Fixed foot of a pan-tilt camera on a patrol robot; leads pass up inside it. Heights are from its underside, on the pan axis.

- Below: a flat, closed steel plate, 136 mm square; M6 screws on a 120 mm square.
- Above: a fixed spindle with a flange of 49.84 mm, its seat at height 56, and four M4 threads on an 18 mm radius, screwed from beneath. A 4 mm lead goes up its centre.
- A hub 92 mm across turns round the spindle; its underside is at 60.
- Front: a cable socket with a 16 mm body and a 31 mm square flange that carries its own O-ring, four M3 screws on 24 mm; centred at height 24, 24 mm left.
- Back: a vent, M16 × 1, at height 24, centred.
- Head 5.4 kg, shocks of 3 g. Hose water, IP55.
- 50 a year.

Sealing faces on four sides of one hollow box call for milling from solid. At 50 a year a casting pattern would save little, since all those faces would still be cut. The material is 6061-T6, powder coated with the seats masked.

The body is 106 mm square with 6 mm walls, thick enough for the M3 and vent threads. Its 8 mm foot is 140 mm square, which leaves the M6 heads over 10 mm clear of the body's rounded corners. The socket's M3 holes break through the wall outside its O-ring, so their screws go in with a medium thread locker, which also seals the threads.

An O-ring groove of 130 mm mean diameter runs under the foot. It passes inside the screws and just outside the hollow's corners, which are rounded to 11 mm to leave it a land.

The roof is 10 mm thick and ends at 59, 1 mm under the turning hub. A 50 mm recess, 3 mm deep, centres the spindle. A second O-ring groove in its floor lies outside the four screws, so water can't reach them. The top edge is rounded to 5 mm.

The model, in OpenSCAD:

```openscad
// Camera base. Its underside lies at z = 744, the height on the robot; the pan axis is x = y = 0, the front faces -x and left is -y.

$fn = 96;
eps = 0.01;

PEDESTAL_Z = 722;
RISER_T = 3;
RISER_H = 16;
FOOT_Z = PEDESTAL_Z + 2 * RISER_T + RISER_H;
FOOT_SIZE = 140;
FOOT_T = 8;
FOOT_PITCH = 120;
FOOT_SEAL = [130, 2.5, 1.6];  // groove: mean diameter, width, depth
SEAT_SEAL = [45, 2.5, 1.6];
SEAT_DEPTH = 3;
BASE_SIZE = 106;
BASE_R = 14;
BASE_EDGE_R = 5;
BASE_TOP = 803;
BASE_WALL = 6;
BASE_ROOF = 10;
PLUG_AT = [-24, 768];
INLET_PITCH = 24;
INLET_HOLE = 16.5;
SPINDLE_SEAT = 50;
SPINDLE_SCREW_R = 18;
CLEAR_4 = 4.5;
CLEAR_6 = 6.6;
LEAD_IN = 0.5;

// Rotations that turn +z to each way
UP = [0, 0, 0];
DOWN = [180, 0, 0];
AFT = [0, 90, 0];
FORE = [0, -90, 0];

// The corners of a rectangle a by b.
function grid(a, b, z = 0, about = [0, 0]) =
    [for (i = [-1, 1], j = [-1, 1]) [about[0] + i * a / 2, about[1] + j * b / 2, z]];

function circle(r, count, z = 0, start = 0) =
    [for (k = [0 : count - 1]) let (a = start + 360 * k / count) [r * cos(a), r * sin(a), z]];

// Plain holes into the face that looks along way.
module holes(points, way, d, depth) {
    for (p = points)
        translate(p) rotate(way) translate([0, 0, -depth - eps])
            cylinder(d = d, h = depth + 2 * eps);
}

// An O-ring's groove, upward from z.
module ring_groove(z, mean, width, depth) {
    translate([0, 0, z])
        linear_extrude(depth)
            difference() {
                circle(d = mean + width, $fn = 192);
                circle(d = mean - width, $fn = 192);
            }
}

// Chamfers at the mouths of bores.
module lead_in(points, way, d) {
    for (p = points)
        translate(p) rotate(way) translate([0, 0, -LEAD_IN])
            cylinder(r1 = d / 2, r2 = d / 2 + LEAD_IN + eps, h = LEAD_IN + eps);
}

module rounded_square(size, r) {
    offset(r = r) square(size - 2 * r, center = true);
}

// A square block with rounded corners and a rounded top edge.
module rounded_block(size, r, edge_r, h) {
    hull()
        for (p = grid(size - 2 * r, size - 2 * r))
            translate(p)
                rotate_extrude()
                    polygon(concat(
                        [[0, 0], [r, 0]],
                        [for (i = [0 : 24]) let (a = 90 * i / 24)
                            [r - edge_r + edge_r * cos(a), h - edge_r + edge_r * sin(a)]],
                        [[0, h]]));
}

INLET_SCREWS = [for (p = grid(INLET_PITCH, INLET_PITCH, about = PLUG_AT)) [-BASE_SIZE / 2, p[0], p[1]]];

module camera_base() {
    difference() {
        translate([0, 0, FOOT_Z]) {
            linear_extrude(FOOT_T) rounded_square(FOOT_SIZE, 10);
            rounded_block(BASE_SIZE, BASE_R, BASE_EDGE_R, BASE_TOP - FOOT_Z);
        }
        translate([0, 0, FOOT_Z - eps])
            linear_extrude(BASE_TOP - BASE_ROOF - FOOT_Z + eps)
                rounded_square(BASE_SIZE - 2 * BASE_WALL, 11);
        ring_groove(FOOT_Z - eps, FOOT_SEAL[0], FOOT_SEAL[1], FOOT_SEAL[2] + eps);
        holes(grid(FOOT_PITCH, FOOT_PITCH, FOOT_Z), DOWN, CLEAR_6, FOOT_T);
        // locates the spindle
        translate([0, 0, BASE_TOP - SEAT_DEPTH])
            cylinder(d = SPINDLE_SEAT, h = SEAT_DEPTH + eps);
        ring_groove(BASE_TOP - SEAT_DEPTH - SEAT_SEAL[2], SEAT_SEAL[0], SEAT_SEAL[1], SEAT_SEAL[2] + eps);
        lead_in([[0, 0, BASE_TOP]], UP, SPINDLE_SEAT);
        holes([[0, 0, BASE_TOP]], UP, 16, BASE_ROOF);
        holes(circle(SPINDLE_SCREW_R, 4, BASE_TOP), UP, CLEAR_4, BASE_ROOF);
        holes([[-BASE_SIZE / 2, PLUG_AT[0], PLUG_AT[1]]], FORE, INLET_HOLE, BASE_WALL);
        holes(INLET_SCREWS, FORE, 3, BASE_WALL + 1);
        holes([[BASE_SIZE / 2, 0, PLUG_AT[1]]], AFT, 16, BASE_WALL);  // M16 x 1 for the vent
    }
}

camera_base();
```
